Right wall of a slide-in power supply, 41 mm high and 296 long, that locks into its bay with a spring leaf. Positions are from the front face (y), the underside (z) and the outer right side (depth).

- The leaf is 1 mm thick and held by two 3 mm rivets at y 102 and 111, z 20.5. Rivet heads are 0.9 high and must not stand proud; the tails are rolled 0.7 high on the inside.
- At y 48.5 the leaf is 21.6 wide, lies 0.2 deep and must be free to move 2.5 inward.
- A choke at mains voltage reaches to depth 6 from y 83 to 111. Keep 2 mm from it.
- A 0.25 mm polycarbonate film, 63 long and 34 high, is glued behind the pocket from y 34 to 97.
- The 1 mm cover lies on top and needs M3 threads at y 75.5 and 268, depth 6. The front hood covers the side to y 40.5 and needs one at y 7.5, depth 9.
- The base's floor edge lies 1 mm above the underside, with M3 threads at y 48, 181 and 280, depth 6.5. The screws have undercut heads, 5.5 wide and 0.8 high.
- Pull on the leaf: 80 N lengthwise.
- 100,000 a year; indoor air.

The wall has to hold a spring close to a live choke, yet give it room to swing further forward. So the pocket's floor slopes. At the rivets it is 1.9 mm deep, which is the leaf plus a rivet head. At y 48.5 it is 4.8 deep and 22.7 wide, enough for the catches to sink.

I use 1 mm DC01 steel, which draws well, and zinc plate it after piercing. The pocket's walls slope at 58 degrees, and it runs out in a ramp at the rear, with a relief hole at each corner. Behind the rivets the sheet keeps 3.1 mm from the choke, and the rivets' tails keep 2.4. At the choke's front end, where the pocket is deeper, the sheet keeps 2.2 mm.

Flanges at top and bottom make the panel a channel. The bottom one has three countersinks for flush screws. The top one lies 1 mm low, under the cover, and holds clinch nuts in 4.2 mm holes. A tongue of it runs forward to carry the hood's nut. Slits part the top flange in three places, and 21 diamond openings pierce the pocket and the wall beside it. The rearmost lie partly in front of the choke, and the film shields it there, so the panel must not be fitted without it. The two front diamonds nearest the flanges are 0.8 mm shorter at the front than the others, and keep 1.6 mm from the panel's front edge. At full length they would end 0.8 mm from it, less than the sheet's thickness and too little to pierce cleanly.

The model, in CadQuery:

```python
"""Side panel. Right wall with the latch pocket. x runs from the middle of the case, so the outer right side is at x 47.5 and depth is 47.5 - x; y runs from the front face and z from the underside"""

from math import radians, tan
import cadquery as cq

WIDTH, LENGTH, HEIGHT = 95, 296, 41
SIDE, MID = WIDTH / 2, HEIGHT / 2
T, R, GAP = 1, 1, 0.2  # sheet, inside bend radius, seams
BEND = T + R
SHELL_L = 40.5
SHELL_NOTCH_Z = (5, 36)
CASE_Y = SHELL_L + GAP
FLANGE_X = 34
SLITS_Y = (82.5, 259.5, 276)
SLIT_W = 1.2
SLIT_Z = 37.5
LAP_X = 36
HEAD_D = 5.5
SINK_HOLE = 4.2
CLINCH_HOLE = 4.2
SHELL_SCREW = (38.5, 7.5)
COVER_SCREWS = [(41.5, 75.5), (41.5, 268)]
PANEL_SCREWS = [(41, y) for y in (48, 181, 280)]  # underside
LEAF_ROOT = 98
RIVETS_Y, RIVET_HOLE = (102, 111), 3.1
POCKET_Y, POCKET_W, POCKET_DEPTH, POCKET_FLARE, POCKET_DIVE, POCKET_WALL = (34, 116.6), 15.6, 1.9, 7.5, 3.3, 58  # width at the mouth and depth, both at the leaf's root
RELIEFS, RELIEF_HOLE = [(POCKET_Y[1], MID + way * 6) for way in (1, -1)], 1.6
DIAMOND, DIAMOND_R, DIAMOND_Y, DIAMOND_PITCH = (15, 4.6), 0.4, 48, (11.2, 3)
DIAMOND_CUT = 1  # off the front corner, before rounding, of the two front diamonds nearest the flanges, to keep 1.6 mm from the panel's edge
RIGHT = cq.Plane.named("YZ", origin=(SIDE, 0, 0))
TOP = cq.Plane.named("XY", origin=(0, 0, HEIGHT - T))
BOTTOM = cq.Plane(origin=(0, 0, 0), xDir=(1, 0, 0), normal=(0, 0, -1))  # its y runs backwards

DIAMOND_CORNERS = [(DIAMOND[0] / 2, 0), (0, DIAMOND[1] / 2), (-DIAMOND[0] / 2, 0), (0, -DIAMOND[1] / 2)]
DIAMONDS = [(DIAMOND_Y + i * DIAMOND_PITCH[0], MID + k * DIAMOND_PITCH[1]) for i in range(4) for k in range(i % 2 - 5, 6, 2) if (i, k) not in ((3, 4), (0, -5), (0, 5))]
SHORT_CORNERS = [(max(y, DIAMOND_CUT - DIAMOND[0] / 2), z) for y, z in DIAMOND_CORNERS]
SHORT_DIAMONDS = [(DIAMOND_Y, MID + k * DIAMOND_PITCH[1]) for k in (-5, 5)]


def rounded(outline, points, radii):
    """Lines through the points, with an arc at each corner."""
    points = [cq.Vector(*p) for p in points]
    outline = outline.moveTo(points[0].x, points[0].y)
    for before, corner, after, radius in zip(points, points[1:], points[2:], radii):
        way_in, way_out = (corner - before).normalized(), (after - corner).normalized()
        setback = radius * tan(way_in.getAngle(way_out) / 2)
        start, end = corner - way_in * setback, corner + way_out * setback
        outline = outline.lineTo(start.x, start.y).tangentArcPoint((end.x, end.y), relative=False)
    return outline.lineTo(points[-1].x, points[-1].y)


def block(x0, x1, y0, y1, z0, z1):
    return cq.Workplane("XY").box(x1 - x0, y1 - y0, z1 - z0, centered=False).translate((x0, y0, z0))


def pocket(y, inset=0):
    """Its depth, and half its width at the mouth and on the floor."""
    depth = POCKET_DEPTH + (LEAF_ROOT - y) * tan(radians(POCKET_DIVE))
    mouth = POCKET_W / 2 + (LEAF_ROOT - y) * tan(radians(POCKET_FLARE)) + inset * tan(radians(POCKET_WALL / 2))
    return depth, mouth, mouth - depth / tan(radians(POCKET_WALL))


def panel_section(y, inset):
    """Section of the room inside the side panel's outer skin (inset 0) or inner skin (inset T)."""
    (depth, mouth, floor), x, top = pocket(y, inset), SIDE - inset, HEIGHT - T - inset
    return rounded(
        cq.Workplane("XZ", origin=(0, y, 0)),
        [(FLANGE_X, inset), (x, inset), (x, MID - mouth), (x - depth, MID - floor), (x - depth, MID + floor), (x, MID + mouth), (x, top), (FLANGE_X, top)],
        [BEND - inset, BEND - inset, R + inset, R + inset, BEND - inset, BEND - inset],
    ).close()


def panel_room(inset):
    front, root, ramp = panel_section(POCKET_Y[0], inset), panel_section(LEAF_ROOT, inset), POCKET_Y[1] + inset * 0.3
    x = SIDE - inset
    run_out = (  # the pocket runs out
        cq.Workplane("XY", origin=(0, 0, MID))
        .polyline([(x - 3, ramp - 2), (x - 3, LENGTH - T - GAP), (x, LENGTH - T - GAP), (x, ramp + 2)])
        .close()
        .extrude(POCKET_W - 3, both=True)
    )
    return (
        cq.Workplane(obj=cq.Solid.makeLoft([front.val(), root.val()], True))
        .union(front.extrude(POCKET_Y[0] - T - GAP))
        .union(root.extrude(-(LENGTH - T - GAP - LEAF_ROOT)))
        .union(run_out)
    )


low, high = SHELL_NOTCH_Z
notch = (
    cq.Workplane(RIGHT)
    .polyline([(0, -1), (CASE_Y, -1), (CASE_Y, low + 2), (POCKET_Y[0], low + 5), (POCKET_Y[0], high - 5), (CASE_Y, high - 2), (CASE_Y, HEIGHT - 2 * T), (0, HEIGHT - 2 * T)])
    .close()
    .extrude(-WIDTH / 2)
)
vents = (
    cq.Sketch()
    .push(DIAMONDS)
    .polygon(DIAMOND_CORNERS + DIAMOND_CORNERS[:1])
    .reset()
    .push(SHORT_DIAMONDS)
    .polygon(SHORT_CORNERS + SHORT_CORNERS[:1])
    .reset()
    .vertices()
    .fillet(DIAMOND_R)
    .reset()
    .push([(y, MID) for y in RIVETS_Y])
    .circle(RIVET_HOLE / 2)
    .reset()
    .push(RELIEFS)
    .circle(RELIEF_HOLE / 2)
    .reset()
)

panel = (
    panel_room(0)
    .cut(panel_room(T))
    .cut(notch)
    .cut(block(0, SIDE, LENGTH - BEND - GAP, LENGTH, HEIGHT - T - BEND, HEIGHT))
    .cut(cq.Workplane(RIGHT).placeSketch(vents).extrude(-10))
    .cut(block(SIDE - BEND - GAP, SIDE, 0, CASE_Y, MID + 10, HEIGHT))
    .cut(block(0, SIDE, 0, BEND + GAP, 0, HEIGHT))
    .cut(block(0, LAP_X, 0, LENGTH, 0, T))
)
for y in SLITS_Y:
    panel = panel.cut(block(0, SIDE, y - SLIT_W / 2, y + SLIT_W / 2, SLIT_Z, HEIGHT))
panel = (
    panel.copyWorkplane(cq.Workplane(TOP))
    .pushPoints(COVER_SCREWS + [SHELL_SCREW])
    .hole(CLINCH_HOLE, T)
)
panel = (
    panel.copyWorkplane(cq.Workplane(BOTTOM))
    .pushPoints([(x, -y) for x, y in PANEL_SCREWS])
    .cskHole(SINK_HOLE, HEAD_D, 90, T)
)

result = panel
```
